Please design the male joint that carries the flask under a rotary evaporator's bump trap. Measure heights from its small lower end, along the axis.

It plugs into flasks with a 19/22 standard taper socket: 18.8 mm across at height 22 mm, 1:10 on the diameter, down to 16.6 mm at height 0. The joint must seal full vacuum, dry or lightly greased. At height 26 mm it meets a stem of borosilicate glass 3.3, 16 mm outside and 11 mm inside. The flask's size 19 clip has to catch just above the taper.

Vapour passes through and needs at least an 8 mm bore. The flask pulls with 5 N sideways, 50 mm below height 0, and the load reverses as it turns. In handling, the joint must also take a brief 100 N sideways at height 0. Expect 180 °C, acetone, dichloromethane and autoclaving. We build 2,000 a year, one in each trap.

The flask fixes the taper and the stem fixes the top, so the choices lie in the bore, the step and the tip. Borosilicate glass 3.3 matches the stem, fuses to it and grinds to a tight taper.

The bore is 13 mm, which leaves 1.8 mm of wall at the tip. Between 20 and 23 mm up it narrows to the stem's 11 mm, with R3 rounding so that vapour and rinsing liquid meet no sharp step.

Just above the taper the outside drops 1.4 mm a side over about 1.4 mm of height, which includes an R1 blend that relieves the corner. The clip catches on this shoulder. A short shank of the stem's own section follows, so the seal joins equal walls. Bending there is about 5 × 73 / 312 = 1.2 MPa from the flask. The hand's 100 N counts for more: 100 × 26 / 312 = 8.3 MPa at the seal, and at the R1 blend, where the step raises stress up to 1.8 times, 1.8 × 100 × 23.4 / 312 = 13.5 MPa. That is above the 7 MPa usually allowed for lasting loads, but the push is brief and this glass breaks at about 25 MPa, so the joint holds with a margin of about 1.8.

It is tooled from tube over a mandrel on a glass lathe, with 0.3 mm a side left on. Grinding waits until the joint is fused and annealed, because heat would spoil a finished taper. The tip is fire-polished to R0.6 against chipping.

The part in FreeCAD (millimetres):

```python
"""Cone. stock: glass left on the taper for grinding."""

import math

import FreeCAD as App
import Part
from FreeCAD import Vector

TAPER = 1 / 10  # on the diameter
CONE_D = 18.8
CONE_L = 22  # the standard's full length
CONE_BORE = 13
TIP_R = 0.6  # fire-polished
NECKING_Z = (CONE_L - 2, CONE_L + 1)  # between these heights the bore narrows to the stem's
NECKING_R = 3
SHOULDER_H = 0.8
SHOULDER_R = 1
SHANK_L = 4  # from the ground length up to the seam, which is kept clear of the stem's root
TUBE_D = 16
BORE = 11
CONE_TIP_D = CONE_D - TAPER * CONE_L
STEM_SEAM = CONE_L + SHANK_L


def corner(before, point, after, radius):
    """The start, middle and end of the arc that rounds a corner of the wall's section."""
    to_before = (before - point).normalize()
    to_after = (after - point).normalize()
    inward = (to_before + to_after).normalize()
    half = to_before.getAngle(to_after) / 2
    setback = radius / math.tan(half)
    middle = point + inward * (radius / math.sin(half) - radius)
    return point + to_before * setback, middle, point + to_after * setback


stock = 0

under_shank = Vector(TUBE_D / 2, 0, CONE_L + SHOULDER_H)
necking = [Vector(BORE / 2, 0, NECKING_Z[1]), Vector(CONE_BORE / 2, 0, NECKING_Z[0])]
# each corner of the wall's section, with its radius
wall = [
    (Vector(CONE_BORE / 2, 0, 0), TIP_R),
    (Vector(CONE_TIP_D / 2 + stock, 0, 0), TIP_R),
    (Vector(CONE_D / 2 + stock, 0, CONE_L), 0),
    (under_shank, SHOULDER_R),
    (Vector(TUBE_D / 2, 0, STEM_SEAM), 0),
    (Vector(BORE / 2, 0, STEM_SEAM), 0),
    (necking[0], NECKING_R),
    (necking[1], NECKING_R),
]

corners = []
for i, (point, radius) in enumerate(wall):
    if radius:
        corners.append(corner(wall[i - 1][0], point, wall[(i + 1) % len(wall)][0], radius))
    else:
        corners.append((point, point, point))

edges = []
for i, (start, middle, end) in enumerate(corners):
    edges.append(Part.LineSegment(corners[i - 1][2], start).toShape())
    if wall[i][1]:
        edges.append(Part.Arc(start, middle, end).toShape())

cone = Part.Face(Part.Wire(edges)).revolve(Vector(0, 0, 0), Vector(0, 0, 1), 360)

result = cone
Part.show(result)
```
